- Long edge member of the welded frame under a welding table.
- Datum: mid-length, on the rail's outer face.
- The frame outline is 1,924 x 822 mm. At each end the rail meets an end member of the same section at 90 degrees; the corners must be closed against dust and fluid.
- On top: ten blocks, 95 x 25 mm, centred 30 mm in from the outer face and spaced 203.2 mm apart, the outer two at ±914.4.
- Underneath: three leg plates, 135 mm square, at 0 and ±894.5, flush with the outer face.
- A cross member butts against the inner face at 0.
- Load: 9,800 N spread along the rail. Sag between legs at most 0.1 mm.
- The frame is welded, then powder coated.
- 1,000 a year.

Sag decides the section. In stock 60 x 100 x 4 mm tube, I is about 1.53e6 mm⁴. Taking the rail as two 894.5 mm spans, wL⁴/185EI gives 0.05 mm. Bending stress over the middle leg is only about 17 MPa, so plain S355 is ample.

The 60 mm width puts the row of blocks on the rail's centreline and gives the leg plates a broad seat.

Both ends are sawn at 45 degrees: 1,924 mm long outside, 1,804 mm inside. The mitres close the corners without separate caps. Because the welded tube is then sealed, a 6 mm vent in the underside, 481 mm from the middle, lets hot gas out. It lies clear of the leg plates.

CAD program (CadQuery, mm):

```python
"""Side rail. The origin is at mid-length, in the middle of the section: the outer face is at y = -30, the top at z = 50."""

import cadquery as cq

FRAME_L = 1924
RAIL_W, RAIL_H, RAIL_R = 60, 100, 8
RAIL_WALL, VENT_D = 4, 6


def vent_x(length):
    return length / 4


length = FRAME_L
mitred = True

bore = (
    cq.Workplane("XY")
    .box(length, RAIL_W - 2 * RAIL_WALL, RAIL_H - 2 * RAIL_WALL)
    .edges("|X")
    .fillet(RAIL_R - RAIL_WALL)
)
tube = cq.Workplane("XY").box(length, RAIL_W, RAIL_H).edges("|X").fillet(RAIL_R).cut(bore)

if mitred:
    long_x, short_x = length / 2, length / 2 - RAIL_W
    outline = (
        cq.Workplane("XY")
        .polyline([
            (-long_x, -RAIL_W / 2),
            (long_x, -RAIL_W / 2),
            (short_x, RAIL_W / 2),
            (-short_x, RAIL_W / 2),
        ])
        .close()
        .extrude(RAIL_H, both=True)
    )
    tube = tube.intersect(outline)

# vent for welding
vent = (
    cq.Workplane("XY", origin=(vent_x(length), 0, -RAIL_H / 2))
    .circle(VENT_D / 2)
    .extrude(2 * RAIL_WALL, both=True)
)

result = tube.cut(vent)
```
